Design the part that carries the coils and the magnetic flux round a stepper motor's rotor. Datum: the rotor axis.
- Rotor: 34.85 mm across, 50 teeth 0.85 mm wide; radial gap 0.075 mm; up to 833 Hz.
- Coils: eight, 45° apart. Each fills the space from 20 to 24.8 mm from the axis and is 5.6 mm wide inside. Insulation and play take 0.3 mm a side.
- Winding machine: needs an opening of at least 2 mm into each slot.
- End caps: faces 34.5 mm apart; each has a 34.97 mm spigot that enters 1.3 mm and centres on this part.
- Four M3 screws pass through on a 32 × 50 mm rectangle, pulling 1,000 N each.
- Room: 57 mm square, less four screw heads 8.5 mm across on a 47.14 mm square.
- Reaction torque: 1.1 N m.
- 200,000 a year.

Flux alternating at 833 Hz rules out solid steel, so this is a stack of 69 stamped and interlocked sheets, 0.5 mm thick, with one section throughout.

The bore is 35 mm: the rotor plus two gaps. It is honed last, because the caps centre on it too. The coils' 5.6 mm opening less 0.3 mm a side leaves pole necks 5 mm wide. Each pole's flux splits two ways, so the yoke needs 2.5 mm; it has at least 3.0 mm, counting the steel on both sides of the tie holes.

Every pole has six teeth, 0.85 mm wide like the rotor's. At the rotor's own 7.2° pitch the slot mouth would shrink to 1.9 mm. At 7° it is 2.2 mm and the winding machine gets in.

Scalloped corners clear the mounting screws' heads. The 3.4 mm tie holes are repeated at 90°, so that sheets can be turned as they are stacked.

The model, in FreeCAD:

```python
"""Stator stack."""

from math import cos, radians, sin, tan

import FreeCAD as App
import Part
from FreeCAD import Vector

FRAME = 56.4
STACK_L = 34.5
LOBE_SPAN, LOBE_R, SCALLOP_R = 38, 3, 5
TIE_X, TIE_Y, TIE_HOLE = 32, 50, 3.4
POLES, POLE_W, POLE_TEETH, POLE_PITCH = 8, 5, 6, 7
BORE, SLOT_FLAT, SHOE_ROOT, SLOT_R, MOUTH = 35, 25.2, 19.8, 0.8, 2.2
TOOTH_W = 0.85
GROOVE_H = 0.9
GROOVE_FLOOR = 0.9
HALF_POLE = 180 / POLES
TIES = [(x, y) for x in (-TIE_X / 2, TIE_X / 2) for y in (-TIE_Y / 2, TIE_Y / 2)]
ORIGIN, AXIS_Z = Vector(0, 0, 0), Vector(0, 0, 1)


def rounded(corners):
    """A polygon face from corners given as (x, y, corner radius)."""
    points = [Vector(x, y, 0) for x, y, _ in corners]
    bends = []
    for i, (_, _, radius) in enumerate(corners):
        p = points[i]
        u = (points[i - 1] - p).normalize()
        v = (points[(i + 1) % len(points)] - p).normalize()
        half = u.getAngle(v) / 2
        start, end = p + u * (radius / tan(half)), p + v * (radius / tan(half))
        middle = p + (u + v).normalize() * (radius / sin(half) - radius)
        bends.append((start, middle, end))
    edges = []
    for i, (start, middle, end) in enumerate(bends):
        edges.append(Part.LineSegment(bends[i - 1][2], start).toShape())
        if corners[i][2] > 0:
            edges.append(Part.Arc(start, middle, end).toShape())
    return Part.Face(Part.Wire(edges))


def scalloped():
    """The outline that the stack and both caps share."""
    a, b = FRAME / 2, LOBE_SPAN / 2
    return rounded([
        (a, -b, LOBE_R), (a, b, LOBE_R), (b, b, SCALLOP_R),
        (b, a, LOBE_R), (-b, a, LOBE_R), (-b, b, SCALLOP_R),
        (-a, b, LOBE_R), (-a, -b, LOBE_R), (-b, -b, SCALLOP_R),
        (-b, -a, LOBE_R), (b, -a, LOBE_R), (b, -b, SCALLOP_R),
    ])


def slot():
    """One winding slot along x, closed at its mouth."""
    turn = App.Rotation(AXIS_Z, -HALF_POLE)
    side = [turn.multVec(Vector(x, POLE_W / 2, 0)) for x in (SHOE_ROOT, SLOT_FLAT)]
    back = SLOT_FLAT / cos(radians(HALF_POLE))
    return rounded([
        (SHOE_ROOT, 0, 0),
        *[(p.x, p.y, SLOT_R) for p in side],
        (back, 0, SLOT_R),
        *[(p.x, -p.y, SLOT_R) for p in side[::-1]],
    ])


def groove(radius, pitch, inward):
    """The gap between two teeth on a circle, drawn at the origin with the circle's outside toward +x."""
    top, way = (radians(pitch) * radius - TOOTH_W) / 2, -1 if inward else 1
    half = [(-way * GROOVE_H, top), (0, top), (way * GROOVE_H, GROOVE_FLOOR / 2)]
    points = [Vector(x, y, 0) for x, y in half + [(x, -y) for x, y in half[::-1]]]
    return Part.Face(Part.makePolygon(points + points[:1]))


def disc(radius, centre):
    """A round face."""
    return Part.Face(Part.Wire(Part.makeCircle(radius, centre)))


bore = BORE

# Drawn as one solid, without the lines between its sheets
sheet = scalloped().cut(disc(bore / 2, ORIGIN))

cuts = []
winding = slot()
mouth_start = bore / 2 - 1  # inside the bore
mouth = Part.makePlane(SHOE_ROOT - mouth_start, MOUTH, Vector(mouth_start, -MOUTH / 2, 0))
for i in range(POLES):
    angle = HALF_POLE + i * 360 / POLES
    cuts.append(winding.rotated(ORIGIN, AXIS_Z, angle))
    cuts.append(mouth.rotated(ORIGIN, AXIS_Z, angle))

span = (POLE_TEETH - 2) * POLE_PITCH
gap = groove(BORE / 2, POLE_PITCH, inward=False).translated(Vector(BORE / 2, 0, 0))
for i in range(POLES):
    for j in range(POLE_TEETH - 1):
        angle = i * 360 / POLES - span / 2 + j * POLE_PITCH
        cuts.append(gap.rotated(ORIGIN, AXIS_Z, angle))

# A second set of tie holes lets the sheets be turned as they are stacked
for x, y in TIES:
    cuts.append(disc(TIE_HOLE / 2, Vector(x, y, 0)))
    cuts.append(disc(TIE_HOLE / 2, Vector(-y, x, 0)))

sheet = sheet.cut(cuts)
stack = sheet.Faces[0].extrude(Vector(0, 0, STACK_L))

result = stack.removeSplitter()
Part.show(result)
```
